- Takes the drive off a brushed motor: 18,000 rpm free, 8.5 mN·m stalled, reversing often.
- Measured from the motor's face, the steel shaft is Ø1.5 mm and ends at 4.5 mm.
- It drives a brass wheel at 5.44:1: 49 teeth, module 0.3, 20°, shift -0.5, from 2.9 to 3.9 mm above the face, axis 8.7 mm away.
- Motor and pinion are pushed together through a Ø5 mm hole whose end is 4.9 mm from the face.
- No room for a screw or key; the shaft is plain.
- Greased, up to 60 °C around the case, down to -20 °C.
- 150,000 a year.

A 5.44:1 ratio against 49 teeth means 9 teeth, close to the least that fits this shaft. With a shift of +0.5 the root circle leaves 0.39 mm of wall over the bore. Eight teeth with the shift they need would leave about 0.25 mm. The same shift keeps the 9 teeth free of undercut.

The stalled motor puts 8.5 / 1.35 = 6.3 N on the teeth, which brass C360 carries easily. The pinion is turned and drilled from rod, reamed and hobbed, with no hardening to distort so small a part.

The bore is 1.48 mm, pressed 0.02 mm tight on the plain shaft, with a 0.15 mm lead-in that the thin wall allows. At 2 mm long it ends flush with the shaft and overlaps the 1 mm wheel on both sides. Its 3.5 mm tip circle passes the 5 mm hole freely.

CAD program (CadQuery, mm):

```python
"""Motor pinion. Its end on z = 0, where the shaft enters, sits 2.5 mm above the motor's face."""

import math
import cadquery as cq

SHAFT_PRESS = 0.02


class Gear:
    def __init__(self, module, teeth, shift, tip_d, width, thinning, pressure_angle=20):
        self.module = module
        self.teeth = teeth
        self.shift = shift
        self.tip_d = tip_d
        self.width = width
        self.thinning = thinning  # off the teeth; that of two gears together is the backlash of their mesh
        self.pressure_angle = pressure_angle

    @property
    def pitch_r(self):
        return self.module * self.teeth / 2

    @property
    def shifted_r(self):
        return self.pitch_r + self.module * self.shift

    @property
    def root_r(self):
        return self.shifted_r - 1.25 * self.module


MOTOR_PINION = Gear(0.3, 9, 0.5, 3.5, 2, 0.02)
SMALL_LEAD_IN = 0.15  # in the bore, whose thin wall takes no more
MOTOR_SHAFT_D = 1.5


def polar(r, angle):
    return r * math.cos(angle), r * math.sin(angle)


def gear_outline(gear):
    """Involute teeth with round roots, the first of them on +x."""
    alpha = math.radians(gear.pressure_angle)
    base_r, tip_r = gear.pitch_r * math.cos(alpha), gear.tip_d / 2
    thickness = gear.module * (math.pi / 2 + 2 * gear.shift * math.tan(alpha)) - gear.thinning
    start_r = max(base_r, gear.root_r + 0.4 * gear.module)

    def flank(r, side, turn):
        roll = math.acos(min(base_r / r, 1))
        half = thickness / (2 * gear.pitch_r) + math.tan(alpha) - alpha - math.tan(roll) + roll
        return polar(r, turn + side * half)

    radii = [start_r + (tip_r - start_r) * part for part in (0, 0.1, 0.3, 0.6, 1)]
    step = 2 * math.pi / gear.teeth
    outline = cq.Workplane("XY").moveTo(*flank(start_r, -1, 0))
    for tooth in range(gear.teeth):
        turn = tooth * step
        outline = (
            outline
            .spline([flank(r, -1, turn) for r in radii[1:]], includeCurrent=True)
            .threePointArc(polar(tip_r, turn), flank(tip_r, 1, turn))
            .spline([flank(r, 1, turn) for r in radii[-2::-1]], includeCurrent=True)
            .threePointArc(polar(gear.root_r, turn + step / 2), flank(start_r, -1, turn + step))
        )
    return outline.close()


gear = MOTOR_PINION
bore_d = MOTOR_SHAFT_D - SHAFT_PRESS
mouth_z = 0
lead_in = SMALL_LEAD_IN

result = (
    gear_outline(gear)
    .extrude(gear.width)
    .faces(">Z").workplane(origin=(0, 0, gear.width))
    .hole(bore_d)
    .edges(cq.selectors.NearestToPointSelector((0, 0, mouth_z)))
    .chamfer(lead_in)
)
```
